- Holds and cools a 3 kW motor's stator in a pump body, and walls the oil sump below it.
- Datum: the body's bottom face, heights upward.
- Body bores: Ø144 to 66.5, Ø142 to 80, Ø140 to 145, Ø120 to 158, Ø118 to 169. Eight M6 threads on Ø160, from 22.5°.
- Water, at most 10 bar: Ø7 holes in the step at 145, radius 66, at 38° and 218°. Weep holes at 180°, heights 78 and 156.
- Steel stator: Ø110.1, from 80 to 140, with R2 oil notches in its rim.
- Bearing plate: seat at 36, spigot Ø111.96, rim Ø127.5, six M4 on Ø119.
- Sump plate: Ø176, at −10, eight M5 on Ø160, from 0°.
- Side threads: M20 × 1.5 at 135°, height 50.5; M10 × 1 at −135°, height 19.
- 500 a year.

Water must pass close to the stator and never reach it. Five grooves, 8 mm wide, run round the outside with 7 mm of metal under them; at 10 bar the thinnest wet wall, 3.7 mm under the upper O-ring, carries 1 × 58 / 3.7 = 16 MPa. Two upright headers join them at the inlet and outlet holes.

Each end of the jacket has a wet O-ring, a leak groove facing a weep hole, and a dry guard O-ring. The dry lands are the pilots, Ø141.92 and Ø117.94. The wet ones are looser, Ø139.8 and Ø119.8.

6061 conducts heat well. It is turned from tube, milled for headers and ports, and anodised against the water with the fits masked.

The stator is shrunk in, 0.1 mm tight. Aluminium outgrows steel, and about 75 K of warming would free it, so a groove takes a wire snap ring below. The stop above is only 1 mm wide and leaves the oil notches partly open.

The model, in CadQuery:

```python
"""Motor sleeve. Holds the stator, carries the water jacket's grooves, and is the wall of the sump.

The model's z = 0 is the flange's underside, 10 under the body's bottom face. The constants with Z in their names, and the mouths
of the seats, are heights over the pump's floor, which lies 30 under that face.
"""

import math
import cadquery as cq

Z_BASE = 30
DRIVE, GAS = 135, -135
MOTOR_BORE_R, MOTOR_SPIGOT_R = 70, 60
Z_JACKET_TOP = 175
Z_MOTOR_ROOF = 199
Z_BEARING_PLATE, BEARING_PLATE_T, SUMP_R = 58, 8, 64
BEARING_PLATE_SCREWS = (59.5, 6, 0)
Z_CORE = 110
CORE_H = 60
STATOR_R = 55
STATOR_STOP = 1
SNAP_WIRE = 3.2
SNAP_EDGE = 7
SLEEVE_FLANGE_R = 88
SLEEVE_FLANGE_T = 10
SLEEVE_SCREWS = (80, 8, 22.5)
SUMP_SCREWS = (80, 8, 0)
JACKET_R, JACKET_Z, JACKET_W, JACKET_PITCH, JACKET_GROOVES = 62, 120, 8, 11, 5
SEAT_STEP, LEAD_IN_L = 1, 3
JACKET_SEATS = [(MOTOR_BORE_R + SEAT_STEP, 96.5), (MOTOR_BORE_R, 110), (MOTOR_SPIGOT_R, Z_JACKET_TOP), (MOTOR_SPIGOT_R - SEAT_STEP, 188)]  # radius and mouth
JACKET_SEALS, JACKET_SEAL_W = [(137, 3), (135, 3), (115, 3), (113, 3)], 4
JACKET_SEAL_Z = [mouth + 2 * LEAD_IN_L for _, mouth in JACKET_SEATS]
LEAK_Z = [mouth - 1 for _, mouth in JACKET_SEATS[1::2]]
SLEEVE_PLAY = 0.04, 0.1, 0.1, 0.03  # on the radius in each seat: the dry ones are the pilots; the wet ones are coated, and the shrunk-in stator swells them by 0.04
FEED_Z = 80.5
FEED_U = 68
FILLER_Z = 49
FILLER_U = 69
FEED_THREAD, OIL_PLUG_THREAD = (20, 1.5), (10, 1)
SLEEVE_PORTS = [(DRIVE, FEED_U, FEED_Z, 28, *FEED_THREAD), (GAS, FILLER_U, FILLER_Z, 16, *OIL_PLUG_THREAD)]  # place, spot face, thread and pitch
HEADER_U, HEADER_W, SHELF_THREAD = 62.5, 12, 9
Z_SLEEVE = Z_BASE - SLEEVE_FLANGE_T
SNAP_GROOVE = STATOR_R + SNAP_WIRE / 2, (Z_CORE - SNAP_WIRE - 0.4 - Z_SLEEVE, Z_CORE - Z_SLEEVE)  # radius and heights; a sheet's play for the stack
WATER_X = 52
GALLERY_R = (92, 66)
JACKET_IN = math.degrees(math.acos(WATER_X / GALLERY_R[1]))
METRIC = {4: (0.7, 4.5, 7, 3, 8), 6: (1, 6.6, 10, 5, 11)}
HEAD_SUNK = {6: 6.5}
SQUEEZE = 0.77


def turned(points):
    return cq.Workplane("XZ").polyline(points).close().revolve(360, (0, 0, 0), (0, 1, 0))


def tap_tool(d, depth):
    pitch = METRIC[d][0]
    core, floor = round(d - pitch + 0.01, 1), depth + 2 * pitch
    return turned([(0, 0), (d / 2, 0), (d / 2, depth), (core / 2, depth), (core / 2, floor), (0, floor + 0.3 * core)])


def sleeve_grooves():
    """Radius and heights of the five grooves for water, the four for O-rings and the two for leaks."""
    water = [(JACKET_R, (z, z + JACKET_W)) for k in range(JACKET_GROOVES) for z in [JACKET_Z + k * JACKET_PITCH - Z_SLEEVE]]
    floors = [radius - SQUEEZE * cord for (radius, _), (_, cord) in zip(JACKET_SEATS, JACKET_SEALS)]
    narrow = [*zip(floors, JACKET_SEAL_Z), *zip(floors[::2], LEAK_Z)]
    return water + [(floor, (z - Z_SLEEVE - JACKET_SEAL_W / 2, z - Z_SLEEVE + JACKET_SEAL_W / 2)) for floor, z in narrow]


r, land, neck, spigot = (radius - play for (radius, _), play in zip(JACKET_SEATS, SLEEVE_PLAY))
low, high = (z - Z_SLEEVE for z in LEAK_Z)
shelf, seat, stop, jacket, top = (z - Z_SLEEVE for z in (Z_BEARING_PLATE + BEARING_PLATE_T, Z_CORE - SNAP_EDGE, Z_CORE + CORE_H, Z_JACKET_TOP - 0.3, Z_MOTOR_ROOF - 0.5))

sleeve = turned([
    (SUMP_R, 0), (SLEEVE_FLANGE_R, 0), (SLEEVE_FLANGE_R, SLEEVE_FLANGE_T), (r, SLEEVE_FLANGE_T), (r, low), (land, low), (land, jacket - 1.5), (land - 0.6, jacket),
    (neck, jacket), (neck, high), (spigot, high), (spigot, top - 1.5), (spigot - 0.6, top),
    (STATOR_R - STATOR_STOP, top), (STATOR_R - STATOR_STOP, stop), (STATOR_R, stop), (STATOR_R, seat), (STATOR_R + 1, seat - 3), (STATOR_R + 1, shelf), (SUMP_R, shelf)])

for radius, (bottom, mouth) in sleeve_grooves():
    sleeve = sleeve.cut(cq.Workplane("XY", origin=(0, 0, bottom)).circle(r + 1).circle(radius).extrude(mouth - bottom))

snap_r, (snap_low, snap_high) = SNAP_GROOVE
sleeve = sleeve.cut(cq.Workplane("XY", origin=(0, 0, snap_low)).circle(snap_r).extrude(snap_high - snap_low))

# headers: water in, water out
header_low = JACKET_Z - Z_SLEEVE
header = (
    cq.Workplane("YZ", origin=(HEADER_U, 0, (header_low + top) / 2))
    .rect(HEADER_W, top - header_low)
    .extrude(10)
    .edges("|X")
    .fillet(HEADER_W / 2 - 0.5)
)
for angle in (JACKET_IN, JACKET_IN + 180):
    sleeve = sleeve.cut(header.rotate((0, 0, 0), (0, 0, 1), angle))

for angle, u, z, face, thread, _ in SLEEVE_PORTS:
    port = cq.Workplane("YZ", origin=(u, 0, z - Z_SLEEVE))
    spot_face = port.circle(face / 2).extrude(3)
    hole = port.circle(thread / 2).extrude(-14, combine=False)
    for tool in (spot_face, hole):
        sleeve = sleeve.cut(tool.rotate((0, 0, 0), (0, 0, 1), angle))

radius, count, first = SLEEVE_SCREWS
sleeve = (
    sleeve.faces("<Z")
    .workplane(origin=(0, 0, 0))
    .polarArray(radius, first, 360, count)
    .cboreHole(METRIC[6][1], METRIC[6][4], HEAD_SUNK[6], SLEEVE_FLANGE_T)
)

radius, count, first = SUMP_SCREWS
sleeve = (
    sleeve.faces("<Z")
    .workplane(origin=(0, 0, 0))
    .polarArray(radius, first, 360, count)
    .hole(5, SLEEVE_FLANGE_T)
)

radius, count, first = BEARING_PLATE_SCREWS
shelf_tap = tap_tool(4, SHELF_THREAD).val()
sleeve = sleeve.cut(
    cq.Workplane("XY", origin=(0, 0, shelf))
    .polarArray(radius, first, 360, count)
    .eachpoint(lambda place: shelf_tap.moved(place), True)
)

result = sleeve
```
